This cap closes the shaft end of a slim wing servo and holds its gear axes. Datum: centre of the seam face, x toward the output, z up.

- Seam outline 30.0 × 10.1 mm; the neighbour's lips stand 1 mm in.
- Ball bearing 5 × 8 × 2: x 8.5, from z 5.4, up to 305 N. Its 5 mm shaft passes out.
- Brass bushes, 2.1 mm: x −1.8, z 2.75 to 6.7; x 3.0, z 5.35 to 7.45, up to 250 N.
- Dowels, 1 mm: x ±13.8, 2.5 deep. From the +x one, the bearing lies within 0.02, the bushes within 0.035.
- Screws, 1.4 mm: ±13.5, ±3.5; heads 2.7 × 1.2 seated at z 6.6.
- Frame screws, 3 mm, from the front: x ±18, z 4; frame face 1.1 behind the middle; up to 83 N on one, square to the frame.
- Gears, up to 8 mm across, turn on all three axes, right below the bearing and bushes; the arm turns above z 8.8.
- Label 15 × 7.4 at x −2.5.

Dry; 20,000 yearly.

The positions settle how this is made. A mould holds about 0.1 mm, and the seats need 0.02 and 0.035. So I mould the cap in PA6-GF30 with stock in the seats, then finish them and drill the dowel holes in one set-up.

The bearing's seat is 0.04 mm under size and the bushes' 0.02, for a press fit. Above the bearing a shallow relief keeps the inner ring free. At 305 N the seat sees 305 / (8 × 2) = 19 MPa. Each bush sits in a boss tied to both broad walls by a 0.9 mm rib, which carries the side force into them.

Walls are 0.85 mm and the roof 1 mm, which leaves the 8 mm gear about 0.2 mm a side. The lugs are 2.2 mm thick with 0.5 mm root blends. They take 83 N on a 3 mm lever, or about 40 MPa. Side slides form walls and lugs. Corner recesses, 1.4 mm deep, sink the screw heads.

The part in FreeCAD (millimetres):

```python
"""Top case. Heights count from the foot of the whole case: the seam face, z = 0 in the brief, is at z = 33.5 here. The front is toward -y."""

import math

import FreeCAD as App
import Part
from FreeCAD import Vector

LENGTH, THICK, CORNER_R = 30.2, 10.3, 1.3  # of the whole case where it is widest, at z = 24.5, 9 mm below this part; the draft starts there
DRAFT = 0.5
Z_LOW_SEAM = 24.5
Z_HIGH_SEAM = 33.5
Z_TOP = 41.5
TOP_EDGE_R = 0.3
WALL, FLOOR, RIB, INSIDE_R = 0.85, 1.0, 0.9, 0.3
LEAD_IN, FINE_LEAD_IN = 0.2, 0.1  # chamfers of the dowel holes and of the bearing's seat
DOWEL_X, DOWEL_D, DOWEL_LONG, DOWEL_OUT, DOWEL_BOSS = 13.8, 1, 6, 3.5, 2.1  # two dowels register the neighbour's deck on this cap
DRILL_POINT = 140
LUG_SPAN, LUG_HIGH, LUG_THICK, LUG_R, LUG_ROOT_R, LUG_EDGE_R = 41.8, 7.7, 2.2, 1.8, 0.5, 0.25
LUG_PITCH = 36
Z_SIDE_HOLES = 37.5
LUG_HOLE = 3.2
LUG_SINK = 4.7
SCREW_X = 13.5
SCREW_Y = 3.5
SCREW_HOLE = 1.6
SCREW_BOSS_R = 1.5
RECESS_R, RECESS_DEEP = 1.7, 1.4
LABEL_X, LABEL_LONG, LABEL_WIDE, LABEL_THICK, LABEL_R, LABEL_PLAY = -2.5, 15, 7.4, 0.1, 0.5, 0.1
SHAFT_HOLE = 5.5
MOTOR_X = -6.6
Z_MOTOR = 30.3
FACE = {1: 0.6, 2: 0.7, 3: 0.9, 4: 1.8, 5: 2.5}  # of the four wheels and the output gear
GAP_UNDER = {1: 0.15, 2: 0.2, 3: 0.25, 4: 0.2, 5: 0.15}  # under each wheel
CENTRES, LAST_CENTRES = 4.8, 5.5  # of the first four meshes, and of the last one with its profile shift
PIN_A_X = MOTOR_X + CENTRES
PIN_B_X = PIN_A_X + CENTRES
OUTPUT_X = PIN_B_X + LAST_CENTRES
PIN_A_LONG, PIN_B_LONG = 9.8, 11.8  # hardened needle rollers of the grade 0 to -0.002, pressed to the floor of the top case's bushes
BUSH_D = 2.1
BUSH_B_LONG = 2.1
BUSH_GRIP = 0.02
PIN_A_CLEAR = 0.1
Z_DECK = Z_MOTOR + FLOOR
Z_WHEEL = {n: Z_DECK + sum(GAP_UNDER[k] + FACE[k] for k in range(1, n)) + GAP_UNDER[n] for n in FACE}
COLLAR_HIGH, SHAFT_FLOAT = 0.1, 0.05  # the output shaft's end play lies between its collar and the upper bearing
Z_COLLAR = Z_WHEEL[5] + FACE[5] + COLLAR_HIGH
Z_UPPER_BEARING = Z_COLLAR + SHAFT_FLOAT
HUB_OUT = 0.05
Z_OVER_PINION = {3: Z_WHEEL[5], 4: Z_UPPER_BEARING - HUB_OUT}
UPPER_BEARING_D, UPPER_BEARING_WIDE, LOWER_BEARING_D = 8, 2, 6  # MR85 and 682X, both open
SEAT_GRIP = 0.04
RELIEF_D = 6.8
RELIEF_DEEP = 0.08
CORNERS = [(sx * SCREW_X, sy * SCREW_Y) for sx in (-1, 1) for sy in (-1, 1)]
SIDE_HOLES = [(-LUG_PITCH / 2, Z_SIDE_HOLES), (LUG_PITCH / 2, Z_SIDE_HOLES)]
MID_WALL_X, MID_WALL_Y = LENGTH / 2 - WALL * 0.8, THICK / 2 - WALL * 0.8  # ribs and blocks end here, inside the walls
Z_SCREW_HEAD = Z_TOP - RECESS_DEEP
Z_ROOF = Z_TOP - FLOOR
Z_DOWEL = Z_HIGH_SEAM - DOWEL_OUT
Z_PIN_A, Z_PIN_B = Z_MOTOR + PIN_A_CLEAR, Z_OVER_PINION[4] + BUSH_B_LONG - PIN_B_LONG
# x, foot of the bush and roof of its bore
PIN_A = (PIN_A_X, Z_OVER_PINION[3], Z_PIN_A + PIN_A_LONG)
PIN_B = (PIN_B_X, Z_OVER_PINION[4], Z_PIN_B + PIN_B_LONG)


def lean(height):
    """How far a drafted wall leans in over that height."""
    return abs(height) * math.tan(math.radians(DRAFT))


def contour(plan, z, inset=0.0):
    """Wire at height z of a plan with square corners (x, y, radius), counterclockwise, moved in by the inset."""
    rounds = []
    for i, (x, y, r) in enumerate(plan):
        x_before, y_before, _ = plan[i - 1]
        x_after, y_after, _ = plan[(i + 1) % len(plan)]
        u = Vector(x - x_before, y - y_before, 0).normalize()
        v = Vector(x_after - x, y_after - y, 0).normalize()
        turn = u.cross(v).z  # 1 at an outer corner, -1 at an inner one
        corner = Vector(x, y, z) + (v - u) * (turn * inset)
        if r:
            r -= turn * inset
        middle = corner + (v - u) * (r * (1 - math.sqrt(0.5)))
        rounds.append((corner - u * r, middle, corner + v * r, r))
    edges = []
    for i, (start, middle, end, r) in enumerate(rounds):
        edges.append(Part.LineSegment(rounds[i - 1][2], start).toShape())
        if r:
            edges.append(Part.Arc(start, middle, end).toShape())
    return Part.Wire(edges)


def patch(x0, x1, y0, y1, corner_r=0.0):
    x0, x1 = sorted((x0, x1))
    y0, y1 = sorted((y0, y1))
    return [(x0, y0, corner_r), (x1, y0, corner_r), (x1, y1, corner_r), (x0, y1, corner_r)]


def outline(z):
    """The case's outer section at height z."""
    inset = lean(z - Z_LOW_SEAM)
    return patch(inset - LENGTH / 2, LENGTH / 2 - inset, inset - THICK / 2, THICK / 2 - inset, CORNER_R - inset)


def inside(z):
    """Half length and half width of the room at height z."""
    inset = lean(z - Z_LOW_SEAM) + WALL
    return LENGTH / 2 - inset, THICK / 2 - inset


def room(z):
    """The room between the walls and the four screw bosses at a seam."""
    half_x, half_y = inside(z)
    boss_x, boss_y = SCREW_X - SCREW_BOSS_R, SCREW_Y - SCREW_BOSS_R
    r = INSIDE_R + 0.15
    quarter = [(half_x, boss_y, r), (boss_x, boss_y, SCREW_BOSS_R - INSIDE_R), (boss_x, half_y, r)]
    back = quarter[::-1]
    return (quarter + [(-x, y, r) for x, y, r in back]
            + [(-x, -y, r) for x, y, r in quarter] + [(x, -y, r) for x, y, r in back])


def across(x0, x1):
    """Plan of a rib or block from one broad wall to the other."""
    return patch(x0, x1, -MID_WALL_Y, MID_WALL_Y)


def drafted(plan, z0, z1):
    """Extrudes a plan from z0 to z1, up or down, narrowing by the draft."""
    return Part.makeLoft([contour(plan, z0), contour(plan, z1, lean(z1 - z0))], True, True)


def drafted_disc(x, d, z0, z1):
    """A round boss from z0 down to z1, narrowing by the draft."""
    return Part.makeCone(d / 2 - lean(z1 - z0), d / 2, z0 - z1, Vector(x, 0, z1))


def edges_at(shape, z):
    """The edges that lie at height z."""
    return [e for e in shape.Edges if all(abs(v.Z - z) < 1e-5 for v in e.Vertexes)]


def lug_roots():
    """The blends between the side lugs and the end walls."""
    half_x = inside(Z_TOP)[0] + WALL + LUG_ROOT_R
    half_y = LUG_THICK / 2 + LUG_ROOT_R
    half_z = LUG_HIGH / 2 - TOP_EDGE_R
    foot = Z_SIDE_HOLES - half_z
    block = Part.makeBox(2 * half_x, 2 * half_y, 2 * half_z, Vector(-half_x, -half_y, foot))
    return block.cut([Part.makeCylinder(LUG_ROOT_R, 2 * half_z, Vector(sx * half_x, sy * half_y, foot))
                      for sx in (-1, 1) for sy in (-1, 1)])


def lug_hole(x, z, sink_d, reach=LUG_THICK):
    """A lug's hole with its 90 degree countersink toward the front."""
    face, sink = LUG_THICK / 2, (sink_d - LUG_HOLE) / 2
    points = [(x, reach), (x, -reach), (x + sink_d / 2 + 0.1, -reach), (x + sink_d / 2 + 0.1, -face - 0.1),
              (x + LUG_HOLE / 2, sink - face), (x + LUG_HOLE / 2, reach), (x, reach)]
    section = Part.Face(Part.makePolygon([Vector(px, py, z) for px, py in points]))
    return section.revolve(Vector(x, 0, z), Vector(0, 1, 0), 360)


def point_long(d):
    """Length of a drill's point."""
    return d / 2 / math.tan(math.radians(DRILL_POINT / 2))


def bore(x, y, d, z0, z1, lead=0.0, drilled=False):
    """A round hole from its mouth at z0 to z1, with a lead-in chamfer; a drilled one ends in the drill's point."""
    way = math.copysign(1, z1 - z0)
    mouth = [(d + 2 * lead, z0), (d, z0 + way * lead)] if lead else [(d, z0)]
    points = [(0, z0), *mouth, (d, z1), (0, z1 + way * drilled * point_long(d)), (0, z0)]
    section = Part.Face(Part.makePolygon([Vector(x + pd / 2, y, z) for pd, z in points]))
    return section.revolve(Vector(x, y, 0), Vector(0, 0, 1), 360)


def dowel_boss(side, reach):
    """Plan of a dowel's boss, out to x = reach in the end wall."""
    return patch(side * (DOWEL_X - DOWEL_BOSS / 2), side * reach, -DOWEL_BOSS / 2, DOWEL_BOSS / 2)


def screw_recesses():
    """The recesses of the four screw heads, open to both sides of each corner."""
    recesses = []
    for x, y in CORNERS:
        dx, dy = math.copysign(RECESS_R, x), math.copysign(RECESS_R, y)
        recesses.append(drafted(patch(x - dx, x + 3 * dx, y - dy, y + 3 * dy, RECESS_R), Z_TOP, Z_SCREW_HEAD))
    return recesses


stock = 0.0

seat_top = Z_UPPER_BEARING + UPPER_BEARING_WIDE
part = drafted(outline(Z_HIGH_SEAM), Z_HIGH_SEAM, Z_TOP)
part = part.cut(screw_recesses())  # the top's rounded edge runs round them
part = part.makeFillet(TOP_EDGE_R, edges_at(part, Z_TOP))

lugs = Part.makeBox(LUG_SPAN, LUG_THICK, LUG_HIGH,
                    Vector(-LUG_SPAN / 2, -LUG_THICK / 2, Z_SIDE_HOLES - LUG_HIGH / 2))
lugs = lugs.makeFillet(LUG_R, [e for e in lugs.Edges if abs(e.CenterOfMass.y) < 1e-5])
lugs = lugs.makeFillet(LUG_EDGE_R, [e for e in lugs.Edges if abs(abs(e.CenterOfMass.y) - LUG_THICK / 2) < 1e-5])
part = part.fuse(lugs).removeSplitter()
part = part.fuse(lug_roots()).removeSplitter()
part = part.cut([lug_hole(x, z, LUG_SINK) for x, z in SIDE_HOLES])

# gear room, bearing block, and the floor of the screw recesses at the plain end
gear_room = drafted(room(Z_HIGH_SEAM), Z_HIGH_SEAM, Z_ROOF)
gear_room = gear_room.makeFillet(INSIDE_R, edges_at(gear_room, Z_ROOF))
blocks = [
    drafted_disc(OUTPUT_X, UPPER_BEARING_D + 2 * WALL, Z_ROOF + INSIDE_R, Z_UPPER_BEARING),
    drafted(across(OUTPUT_X - LOWER_BEARING_D / 2, MID_WALL_X), Z_ROOF, Z_UPPER_BEARING),
    drafted(across(-MID_WALL_X, RECESS_R + WALL - SCREW_X), Z_ROOF, Z_SCREW_HEAD - WALL),
]
holes = []
# ribbed bosses of the two pin bushes, and the dowels' bosses
for pin_x, bush, roof in (PIN_A, PIN_B):
    face = bush + HUB_OUT
    blocks.append(drafted_disc(pin_x, BUSH_D + 2 * WALL, Z_ROOF, face))
    blocks.append(drafted(across(pin_x - RIB / 2, pin_x + RIB / 2), Z_ROOF, face + INSIDE_R))
    holes.append(bore(pin_x, 0, BUSH_D - BUSH_GRIP - 2 * stock, face, roof - stock))
for side in (-1, 1):
    blocks.append(drafted(dowel_boss(side, MID_WALL_X), Z_SCREW_HEAD - WALL, Z_HIGH_SEAM))
    if not stock:
        holes.append(bore(side * DOWEL_X, 0, DOWEL_D, Z_HIGH_SEAM, Z_DOWEL + DOWEL_LONG, LEAD_IN, drilled=True))
gear_room = gear_room.cut(blocks[0].multiFuse(blocks[1:]))
part = part.cut(gear_room).removeSplitter()

# seat of the MR85 bearing, relieved over its inner ring
holes.append(bore(OUTPUT_X, 0, UPPER_BEARING_D - SEAT_GRIP - 2 * stock, Z_UPPER_BEARING, seat_top - stock, FINE_LEAD_IN + stock))
holes.append(bore(OUTPUT_X, 0, RELIEF_D, seat_top - stock, seat_top + RELIEF_DEEP))
holes.append(bore(OUTPUT_X, 0, SHAFT_HOLE, Z_TOP, seat_top))
for x, y in CORNERS:
    holes.append(bore(x, y, SCREW_HOLE, Z_SCREW_HEAD, Z_HIGH_SEAM))
for hole in holes:
    part = part.cut(hole)

# the label's field
half_long, half_wide = LABEL_LONG / 2 + LABEL_PLAY, LABEL_WIDE / 2 + LABEL_PLAY
field = patch(LABEL_X - half_long, LABEL_X + half_long, -half_wide, half_wide, LABEL_R + LABEL_PLAY)
label = Part.Face(contour(field, Z_TOP - LABEL_THICK / 2)).extrude(Vector(0, 0, LABEL_THICK / 2))
part = part.cut(label)

result = part.removeSplitter()
Part.show(result)
```
